A robot's lid is a flat panel, 390 by 652 mm with 35 mm corners. It needs a wall round its front half that sheds water past the tub and carries two hinges. One per robot, 300 a year.

Datum: the middle of the panel's underside, y to the front, z up. The wall follows the panel's edge and meets a like wall for the rear half at y 0. The decks lie at z -25.5, and the wall mustn't touch them. The tub's seal reaches x ±190 and y ±307 inside it.

The hinges lie flat on the front face. Each has two M5 screws from outside, at x ±75 and ±105, z -11, and is 50 mm wide. Their friction holds the open lid and puts 2.5 N m on the wall at each hinge. With the lid shut, a downward pull on the water arm, when it stands to one side, can press or lift each hinge with up to 320 N.

A strip of sheet, laser cut and rolled at two corners, makes this half in one piece with no joint at the front, where the hinges pull. Splitting the wall at mid-length leaves two bends in each strip, with open ends that are easy to fit to the panel.

I use 3 mm 5052-H32, which bends and welds well. The strip is 24 mm high, so it clears the decks by 1.5 mm. Its outside radius is the panel's 35.

The hinges decide the thickness. 2.5 N m bends the wall over 50 mm, less two 6.4 mm holes. In 2 mm sheet that would give 2,500 / (37.2 x 2² / 6) = 101 MPa. The sheet yields at about 193, but the weld to the panel, only 11 mm above the holes, can soften it to about 65. So a 2 mm wall would be too weak by 36 MPa, and could bend at the hinges. At 3 mm the stress is 2,500 / (37.2 x 3² / 6) = 45 MPa. The extra millimetre lies on the inside, where it still clears the seal.

Even three millimetres is too thin for an M5 thread, so the four holes take self-clinching nuts from inside, and the hinges screw on from outside.

CAD program (CadQuery, mm):

```python
"""Front lid rim. Here z 0 is the wall's lower edge, and the panel's underside lies at z 24; x and y are the brief's."""

import cadquery as cq

LID_W, LID_L, LID_R, LID_T, LID_LOW, LID_TOP = 390, 652, 35, 2, 122, 148
LID_UNDER = LID_TOP - LID_T
WALL_T = 3  # thicker than the panel, for the hinges bend it where the weld can soften it
HINGE_X, HINGE_Z, HINGE = 90, 120, dict(size=50, leaf=6, barrel=13, pin=6, split=31, pitch=30, hole=5.3, sink=10.6)
CLINCH_HOLE = {5: 6.4, 6: 8.7, 10: 14}

HINGE_HOLE_X = [side * HINGE_X + k * HINGE["pitch"] / 2 for side in (1, -1) for k in (-1, 1)]
HINGE_HOLE_Z = [HINGE_Z + k * HINGE["pitch"] / 2 for k in (-1, 1)]  # heights above the ground, like LID_LOW: the hinges' lower holes, then the holes in this wall


def lid_wall():
    x, y = LID_W / 2, LID_L / 2
    inner_r = LID_R - WALL_T
    return (
        cq.Workplane("XY")
        .moveTo(x, 0)
        .lineTo(x, y - LID_R)
        .tangentArcPoint((-LID_R, LID_R))
        .lineTo(-x + LID_R, y)
        .tangentArcPoint((-LID_R, -LID_R))
        .lineTo(-x, 0)
        .lineTo(-x + WALL_T, 0)
        .lineTo(-x + WALL_T, y - LID_R)
        .tangentArcPoint((inner_r, inner_r))
        .lineTo(x - LID_R, y - WALL_T)
        .tangentArcPoint((inner_r, -inner_r))
        .lineTo(x - WALL_T, 0)
        .close()
        .extrude(LID_UNDER - LID_LOW)
    )


hinge_holes = (
    cq.Workplane("XZ", origin=(0, LID_L / 2, 0))
    .pushPoints([(x, HINGE_HOLE_Z[1] - LID_LOW) for x in HINGE_HOLE_X])
    .circle(CLINCH_HOLE[5] / 2)
    .extrude(WALL_T)
)

result = lid_wall().cut(hinge_holes)
```
